- Supports one side of a 5 kg underwater vehicle in a drone's cage, and stiffens that side of the cage fore and aft.
- Datum: the axis of the cage's lowest tube, 3 mm ahead of its middle. A second tube runs parallel, 151 mm outboard and 54 mm higher. Both are 18 mm aluminium.
- The vehicle rests on two rubber balls of 18 mm, each with a 10 mm hole to its centre. Their centres lie 122 mm fore and aft of the datum, 31 mm inboard and 10 mm up.
- The lowest tube can be slid in endwise; the second is already fixed when this part comes up from below.
- Between the balls, thruster ducts hang down to 50 mm above the lowest tube, as far as 69 mm outboard.
- Each ball takes 12 N, or 37 N in a hard landing.
- Sea water; 20 a year.

Struts that run askew in space, at twenty a year, suit sintered nylon: PA12, dyed black, in one piece.

Two hubs, 23 mm across and 20 long, sit on the lowest tube 122 mm either side of the datum. A 14 mm finger reaches from each toward its ball and ends in a 10 mm peg that fills the ball's hole. A load of 37 N bends it with about 3 MPa, both at the hub, 21 mm from the ball's centre, and at the peg's root, 9 mm from it.

From each hub a 9 mm stay runs up and outboard to the second tube, abreast of the datum. The two stays and the tube make a triangle, which keeps the lower tube from shifting fore and aft and the fingers from turning about it. They pass well below the thruster ducts.

The stays meet in a saddle 40 mm long. It is only the lower half of a ring, so it comes up under the fixed tube. All bores are 18.4 mm, which leaves room for adhesive.

CAD program (FreeCAD, mm):

```python
"""Cradle. Two fingers on the lowest tube carry the ROV's pads; two stays to the next tube brace the lowest one fore and aft.
The brief's datum lies at (0, 97, 62); x runs fore and aft, y outboard, z up."""

import FreeCAD as App
import Part
from FreeCAD import Vector

LOW = (248, 116)
CRADLE = (97, 62)
CRADLE_SPAN = 244
CRADLE_HUB = (23, 20)
CRADLE_STAY_D = 9
PAD = (66, 72)
PAD_D = 18
PAD_PEG = 10
TUBE_D = 18
BOTH = (-1, 1)


def rod(start, way, d, length):
    return Part.makeCylinder(d / 2, length, start, way)


PAD_WAY = Vector(0, PAD[0] - CRADLE[0], PAD[1] - CRADLE[1])
X = Vector(1, 0, 0)

(hub_d, hub_l), saddle = CRADLE_HUB, Vector(0, *LOW)
hubs = [Vector(end * CRADLE_SPAN / 2, *CRADLE) for end in BOTH]

p = rod(saddle - Vector(hub_l, 0, 0), X, hub_d, 2 * hub_l)
for hub in hubs:
    stay = saddle - Vector(0, 0, CRADLE_STAY_D / 2) - hub
    p = p.fuse(rod(hub - Vector(hub_l / 2, 0, 0), X, hub_d, hub_l))
    p = p.fuse(rod(hub, stay, CRADLE_STAY_D, stay.Length))
    p = p.fuse(rod(hub, PAD_WAY, PAD_PEG + 4, PAD_WAY.Length - PAD_D / 2))
    p = p.fuse(rod(hub, PAD_WAY, PAD_PEG, PAD_WAY.Length))
for centre in (CRADLE, LOW):
    p = p.cut(rod(Vector(-CRADLE_SPAN, *centre), X, TUBE_D + 0.4, 2 * CRADLE_SPAN))
p = p.cut(Part.makeBox(2 * hub_l, hub_d, hub_d, saddle - Vector(hub_l, hub_d / 2, 0)))

result = p.removeSplitter()
Part.show(result)
```
